The bristle roller of a floor robot is turned from one end by a square shaft. This part joins the roller's core to that shaft. Datum: the core's end face, z outward.

- Core: ABS rod, 17 mm across. In its end is a seat 9 mm across and 1.4 deep, then a 3.4 mm hole to 10.5 deep; both end in a 118 degree drill point.
- Shaft: square, 4.8 mm across flats at its tip (z = 0.5) and 5 mm at its root (z = 6.6), where a wider collar begins.
- The owner tilts the roller by 9 degrees to take it off the shaft, without tools.
- Torque: 0.04 N m running, 0.18 when thread jams the roller.
- Hair must not creep along to the shaft's bearing. The channel round the roller has a radius of 22.3 mm.
- 100,000 a year.

The core is ABS, so I mould the cap in ABS too and cement it on. A spigot of 8.94 mm centres it in the seat, and a 3.24 mm peg in the deep hole keeps it straight. The flange stops on the core's end face. The cemented ring between 9 and 17 mm alone carries a jam at 180 / (2/3 x pi x (8.5³ - 4.5³)) = 0.16 MPa, so the joint has plenty in hand.

The socket is square. Up to z = 3 it is a close 5.2 to 5.3 mm and is turned by the shaft's tip. From there it flares by 9 degrees a side, so the roller can tilt off. The boss round it is 11 mm across, which leaves 1.1 mm at the corners of the mouth, and it ends at z = 6, short of the shaft's collar.

A 25 mm flange with a raised rim stands between bristles and bearing, and thread winds up against it. It stands only 4 mm above the core and leaves 9.8 mm open to the channel's wall, so hair can still get over it to the bearing: that need is not fully met. A felt ring 1 mm thick, which hugs the shaft's collar, must be glued round the bearing's mouth; 1.8 mm is free there beyond the boss. The owner must still pull such hair off the boss and the shaft whenever the roller is out. All features lie along the axis, so a plain two-part mould makes the cap.

CAD program (OpenSCAD, mm):

```openscad
// Drive cap. Its socket fits the end of the square, and flares from there to let the roller tilt.

$fn = 96;

DRAFT = 1;
GAP = 0.2;  // between the spigot's end and the floor of its seat
LEAD = 0.3;  // taken off the peg's radius at its tip, as a lead-in
ROLLER_SQUARE = 5;
ROLLER_TILT = 9;

// A square extruded from z0 to z1; it narrows on the way by draft.
module prism(across_flats, z0, z1, draft = 0) {
    h = abs(z1 - z0);
    translate([0, 0, z0])
        mirror([0, 0, z1 < z0 ? 1 : 0])
            linear_extrude(height = h, scale = 1 - 2 * h * tan(draft) / across_flats)
                square(across_flats, center = true);
}

FLANGE_D = 25;
DRILL_POINT = 118;
CAP_SEAT_D = 9;  // a seat in each end of the core centres its cap, and stops short of the last tufts
CAP_SEAT_L = 1.4;
CAP_HOLE_D = 3.4;  // for the cap's peg, which runs on between those tufts
CAP_HOLE_L = 10.5;

// A spigot and peg with a flange that keeps thread from the bearing; z = 0 at the end of the core.
module roller_cap(boss_d, boss_l) {
    r = CAP_SEAT_D / 2 - 0.03;
    peg_r = CAP_HOLE_D / 2 - 0.08;
    step = GAP - CAP_SEAT_L;
    end = 1 - CAP_HOLE_L;
    rotate_extrude()
        polygon([
            [0, end],
            [peg_r - LEAD, end],
            [peg_r - 0.06, end + 0.6],
            [peg_r, step - (r - peg_r) / tan(DRILL_POINT / 2)],
            [r - 0.02, step],
            [r, 0],
            [FLANGE_D / 2, 0],
            [FLANGE_D / 2 - 0.05, 2.8],
            [FLANGE_D / 2 - 1.4, 2.8],
            [FLANGE_D / 2 - 1.5, 1.6],
            [boss_d / 2 + 0.06, 1.6],
            [boss_d / 2, boss_l],
            [0, boss_l]
        ]);
}

socket = ROLLER_SQUARE + 0.3;
land = 3;

difference() {
    roller_cap(11, 6);
    prism(socket, land, -0.5, DRAFT);
    prism(socket, land, 7, -ROLLER_TILT);
}
```
